This part joins a steady rest's roller slide to its feed and locks it. Take positions along its axis from the screw's centre line, forward positive.

- Slide: tapped M16 right through, from 17 to 42. Nothing may stand proud of its front.
- Feed block: bore 16.5, from −8 to 13.5. It pushes sideways with up to 3,000 N, centred at 0.
- Frame: a slot 20.5 wide, from −8 to −36, along which the part travels.
- Behind the frame: a 6 mm washer and an M16 nut, 14.8 high, tightened to 60 N m and slackened at every adjustment.

The part must sit firmly in the slide, yet the user moves it to another tapped hole when the work's size changes. Oil and coolant are present. 600 a year.

When the nut is slack, the push at 0 bends the stud where it enters the slide: 3,000 x 17 = 51 N m. At the 13 mm thread relief that is about 240 MPa, so I use heat-treated 42CrMo4. Locking at 60 N m adds no problem: 19 kN on the same section is 140 MPa.

The shank is 16 mm, a loose fit in the block. A collar, 20 across and 3 thick, fits between block and slide and gives the front thread something to tighten against. That thread fills the slide and ends flush at 42.

The rear thread runs from −37 to −68, behind a 4 mm relief. Its inner end lies inside the washer, 5 mm ahead of the nut, so the nut can always pull up, and there is 11 mm beyond the nut for slackening. A plain tail follows, with two flats 10 mm apart, for the spanner that moves the stud. It is turned from both ends, with a centre in each: 60 degrees, 5 mm across, with a 2.5 mm pilot hole. In a plain 90-degree cone, a lathe's 60-degree centre would touch only with its point. Here the point reaches 4.3 mm deep at most, and the pilot hole, 5.5 mm deep from the end face, clears it.

CAD program (FreeCAD, mm):

```python
"""Lock stud."""

import FreeCAD as App
import Part
from FreeCAD import Vector

FOOT_BACK = 80
CHANNEL_FLOOR = 17
SLIDE_T = 25
SLIDE_THREAD = 16
STUD_D, STUD_TIP, STUD_TAIL, STUD_END, LOCK_THREAD = 16, CHANNEL_FLOOR + SLIDE_T, -33, -68, 16
COLLAR_D, COLLAR_H = 20, 3  # seats the stud on the slide
STUD_AF = 10  # flats for moving the stud to another hole
PITCH = {6: 1, 12: 1.5, 16: 2, 20: 2.5}


def revolved(profile):
    """A solid of revolution about z from (diameter, z) corners."""
    points = [Vector(0, 0, profile[0][1]), *[Vector(d / 2, 0, z) for d, z in profile], Vector(0, 0, profile[-1][1])]
    face = Part.Face(Part.makePolygon(points + points[:1]))
    return face.revolve(Vector(0, 0, 0), Vector(0, 0, 1), 360)


def relief_d(thread):
    return thread - 1.5 * PITCH[thread]


def threaded_end(thread, shoulder, tip):
    """Corners of a thread, from its chamfered tip to the relief at its shoulder."""
    step = PITCH[thread] if tip > shoulder else -PITCH[thread]
    return [(relief_d(thread), tip), (thread, tip - 0.75 * step), (thread, shoulder + 2 * step), (relief_d(thread), shoulder + 2 * step), (relief_d(thread), shoulder)]


STUD_TAIL_D = relief_d(LOCK_THREAD)
STUD = [(STUD_TAIL_D - 1, -FOOT_BACK), (STUD_TAIL_D, 0.5 - FOOT_BACK), *threaded_end(LOCK_THREAD, STUD_TAIL, STUD_END), (STUD_D - 1, STUD_TAIL), (STUD_D, STUD_TAIL + 0.5),
        (STUD_D, CHANNEL_FLOOR - COLLAR_H), (COLLAR_D, CHANNEL_FLOOR - COLLAR_H), (COLLAR_D, CHANNEL_FLOOR - 0.3), (COLLAR_D - 0.6, CHANNEL_FLOOR),
        *threaded_end(SLIDE_THREAD, CHANNEL_FLOOR, STUD_TIP)[::-1]]
CENTRE_D, PILOT_D, PILOT_L = 5, 2.5, 5.5  # lathe centres, 60 degrees; the pilot hole clears the centre's point
CENTRE_L = CENTRE_D / 2 * 3 ** 0.5  # to the point of the cone

stud = revolved(STUD)
stud = stud.cut(Part.makeCone(CENTRE_D / 2, 0, CENTRE_L, Vector(0, 0, -FOOT_BACK)))
stud = stud.cut(Part.makeCylinder(PILOT_D / 2, PILOT_L, Vector(0, 0, -FOOT_BACK)))
for x in (-STUD_AF / 2 - STUD_D, STUD_AF / 2):
    stud = stud.cut(Part.makeBox(STUD_D, STUD_D, FOOT_BACK + STUD_END - 1, Vector(x, -STUD_D / 2, -FOOT_BACK)))
stud = stud.cut(Part.makeCone(0, CENTRE_D / 2, CENTRE_L, Vector(0, 0, STUD_TIP - CENTRE_L)))
stud = stud.cut(Part.makeCylinder(PILOT_D / 2, PILOT_L, Vector(0, 0, STUD_TIP - PILOT_L)))

result = stud
Part.show(result)
```
